- Job: a replaceable rubbing face on the left flank of an instrument's column, which is lifted into and out of a chamber by hand. It also covers the edge of the column's rear cover.
- Datum: turning axis at the column's foot; y rearward, z up.
- Column flank: flat, y 62 to 110, z 9 to 186. The rear cover lies behind it, up to y 112.
- Threads in the flank: M4, 7 mm deep, at y 74 and 98, z 45 and 141.
- Rails cross below z 8 and above z 187; their outer faces stand 3 mm out from the flank.
- Load: rubs and knocks only.
- Dry indoor air; 50 a year.

To take the rubs, the plate must stand prouder than the rails beside it, so it has to be thicker than 3 mm. I choose 4 mm of 5052 sheet, which puts its face 1 mm beyond them.

That thickness also swallows countersunk M4 heads: the cone is 2.2 mm deep and leaves 1.8 mm of sheet beneath. Nothing stands out to catch.

The outline is a plain rectangle, laser-cut, with 1 mm corners. It runs from z 9 to 186, 1 mm clear of each rail, and back to y 112, flush with the rear cover. The front edge lies at y 59. Holes are drilled and countersunk in a jig, and the plate is tumbled before anodising so that its edges are safe to the hand.

CAD program (FreeCAD, mm):

```python
"""Side plate, drawn lying flat: x runs rearward from the turning axis, y runs up from the column's foot, and the outer face lies on z = 0, looking down."""

import FreeCAD as App
import Part
from FreeCAD import Vector

CLEARANCE = {2.5: 2.9, 3: 3.4, 4: 4.5, 5: 5.5}
COUNTERSINK = {3: 6.72, 4: 8.96}  # ISO 10642
ARM_BACK = 112
COLUMN_H = 186
RAIL_REBATE_H = 9  # clears the lower rail
SIDE_PLATE_T, SIDE_PLATE_FRONT = 4, 59
SIDE_PLATE_SCREWS = [(y, z) for y in (74, 98) for z in (45, 141)]


def countersunk(shape, points, size, depth):
    """Screw holes up from z = 0, with their heads in the outer face."""
    r = CLEARANCE[size] / 2
    lead_in = (COUNTERSINK[size] - CLEARANCE[size]) / 2
    for x, y in points:
        shape = shape.cut(Part.makeCylinder(r, depth, Vector(x, y, 0)))
        shape = shape.cut(Part.makeCone(r + lead_in, r, lead_in, Vector(x, y, 0)))
    return shape


def slab(x0, x1, y0, y1, thickness, radius):
    box = Part.makeBox(x1 - x0, y1 - y0, thickness, Vector(x0, y0, 0))
    corners = [e for e in box.Edges if e.BoundBox.ZLength > thickness / 2]
    return box.makeFillet(radius, corners)


plate = slab(SIDE_PLATE_FRONT, ARM_BACK, RAIL_REBATE_H, COLUMN_H, SIDE_PLATE_T, 1)
plate = countersunk(plate, SIDE_PLATE_SCREWS, 4, SIDE_PLATE_T)

result = plate
Part.show(result)
```
